- Ties one strand of a toothed belt to the moving carriage of a robot axis, and meets the end stops. One on each of three axes, so 1200 a year.
- Datum: the line from the pulley's centre along the carriage's travel, and the bed's face below it. The idler's centre lies 0.71 off this line, away from the clamped strand, which keeps that strand parallel to the travel.
- Belt: 2 mm pitch, lying 2 to 11 above the bed. Its tooth roots run 6.11 from the line and the teeth point inward, 0.72 high and 1.1 wide at the root; its back is 0.63 thick.
- The other strand's tooth tips come as near as 5.39 on the far side.
- A flat pressure plate, 2 thick, holds the belt from outside with one M3 screw.
- The carriage's face is 18 above the bed; two M3 screws come down from it, 9 apart and 1 off the line toward the clamped strand.
- Stop pins, 6 across and 10 high, stand on the line at both ends. Rubber buffers, 8 across with M3 studs, must meet them.
- Belt force up to 53 N, reversing, without play.

Reversing force without play rules out a smooth grip, so the teeth lie in eight grooves at 2 mm pitch. Each takes 53 / 8 = 6.6 N. The grooves are 1.0 wide against a tooth root of 1.1, so the teeth wedge in.

The belt's face is stepped back by 0.5 from the face that the pressure plate meets. The belt's 0.63 back is therefore squeezed by 0.13 when the plate is tight, whatever the fitter's torque.

The block is 16 long and 16 high, and stands inside the belt's loop. Its rear face is 4 from the centre line, 1.4 clear of the other strand. The plate's M3 thread is 14.6 up, above the belt. Two threads in the top take the carriage's screws. One in each end, 6.3 up on the line, takes a buffer, so that it meets its pin squarely.

I mill it from 6061 with the grooves and outline in one set-up, tap top and ends in a jig, then tumble it.

CAD program (CadQuery, mm):

```python
"""Belt clamp. Stands inside the belt's loop, where the teeth of one strand lie in its grooves."""

import cadquery as cq

PITCH = {3: 0.5, 4: 0.7, 5: 0.8, 6: 1.0}
BELT_PITCH = 2
BELT_Z = 2
PULLEY_R = 6.11
BELT_BACK = 0.63
CLAMP_L, CLAMP_IN, CLAMP_TOP, CLAMP_STEP, CLAMP_MID = 16, -4, 18, 11.8, 1
BELT_SQUEEZE = 0.13
CLAMP_FACE = PULLEY_R + BELT_BACK - BELT_SQUEEZE
CLAMP_SCREWS, CLAMP_PLATE_Z, BUMPER_Z = (-4.5, 4.5), 14.6, 6.3
GROOVE_W, GROOVE_DEEP, GROOVE_END = 1, 0.7, 11.7  # narrower than a tooth's root, which wedges in without play


def tapped_blind(part, face, points, size, depth):
    """A thread at its major diameter, and the tap drill three pitches deeper."""
    return (
        part.copyWorkplane(face)
        .pushPoints(points)
        .cboreHole(size - PITCH[size], size, depth, depth + 3 * PITCH[size])
    )


CLAMP_GROOVES = [BELT_PITCH * (k - 3.5) for k in range(8)]

end = CLAMP_L / 2
clamp = (
    cq.Workplane("YZ")
    .polyline([
        (CLAMP_IN, BELT_Z),
        (PULLEY_R, BELT_Z),
        (PULLEY_R, CLAMP_STEP),
        (CLAMP_FACE, CLAMP_STEP),
        (CLAMP_FACE, CLAMP_TOP),
        (CLAMP_IN, CLAMP_TOP),
    ])
    .close()
    .extrude(end, both=True)
)
clamp = (
    clamp.copyWorkplane(cq.Workplane("XZ", origin=(0, PULLEY_R, 0)))
    .pushPoints([(u, GROOVE_END / 2) for u in CLAMP_GROOVES])
    .slot2D(GROOVE_END, GROOVE_W, 90)
    .cutBlind(GROOVE_DEEP)
)
top = cq.Workplane("XY", origin=(0, 0, CLAMP_TOP))
clamp = tapped_blind(clamp, top, [(u, CLAMP_MID) for u in CLAMP_SCREWS], 3, 7)
clamp = (
    clamp.copyWorkplane(cq.Workplane("ZX", origin=(0, CLAMP_FACE, CLAMP_PLATE_Z)))
    .pushPoints([(0, 0)])
    .hole(3)
)
for plane, x in (("ZY", -end), ("YZ", end)):
    side = cq.Workplane(plane, origin=(x, 0, BUMPER_Z))
    clamp = tapped_blind(clamp, side, [(0, 0)], 3, 5)

result = clamp
```
